When a ball screw overruns inwards, its nut must land softly. This piece takes the blow.

Measured from the flat metal face that it lies on:
- The face surrounds a 26 mm hole; a 20 mm screw turns in the middle.
- A round recess of 44 mm surrounds the piece. From the face up to 5.3 mm, a groove widens it to 46 mm.
- The nut's end, 26 mm inside and 38 mm outside with a 0.5 mm chamfer, must touch at 5 mm above the face.
- Energy: 2.5 J. The force should stay under 4.5 kN.
- It must stay in place when the nut leaves, without glue, and go in by hand.
- Ball-screw grease all round.
- 500 needed a year.

Grease points to NBR, and 2.5 J within a few millimetres points to a hard grade: 90 Shore A. The shape is flat, so it is cut from 5 mm sheet and needs no mould.

The ring is 26 x 38 mm, the same as the nut's end, so nearly all of its 603 mm² works. Rubber squashes only if it can bulge. There is 4 mm free outside, up to the groove's floor, and 3 mm inside, up to the screw. I estimate 1.6 mm of squash at under 4 kN; a drop test must confirm it.

Four lugs, 6 mm wide, reach out to 45.6 mm. They bend to pass the 44 mm mouth and spring 0.8 mm into the groove on each side. Between them the ring's edge stays free to bulge.

The part in build123d (millimetres):

```python
"""Rear buffer."""

from build123d import *

STEP_BORE = 26
REAR_BUFFER = (STEP_BORE, 38)
BUFFER_T = 5
LUGS, LUG_W, LUG_D = 4, 6, 45.6  # they spring into a groove


def buffer_ring(bore, outside):
    with BuildPart() as ring:
        with BuildSketch():
            with PolarLocations(0, LUGS):
                Rectangle(LUG_D, LUG_W, align=(Align.MIN, Align.CENTER))
            Circle(LUG_D / 2, mode=Mode.INTERSECT)
            Circle(outside / 2)
            Circle(bore / 2, mode=Mode.SUBTRACT)
        extrude(amount=BUFFER_T)
    return ring.part


result = buffer_ring(*REAR_BUFFER)
```
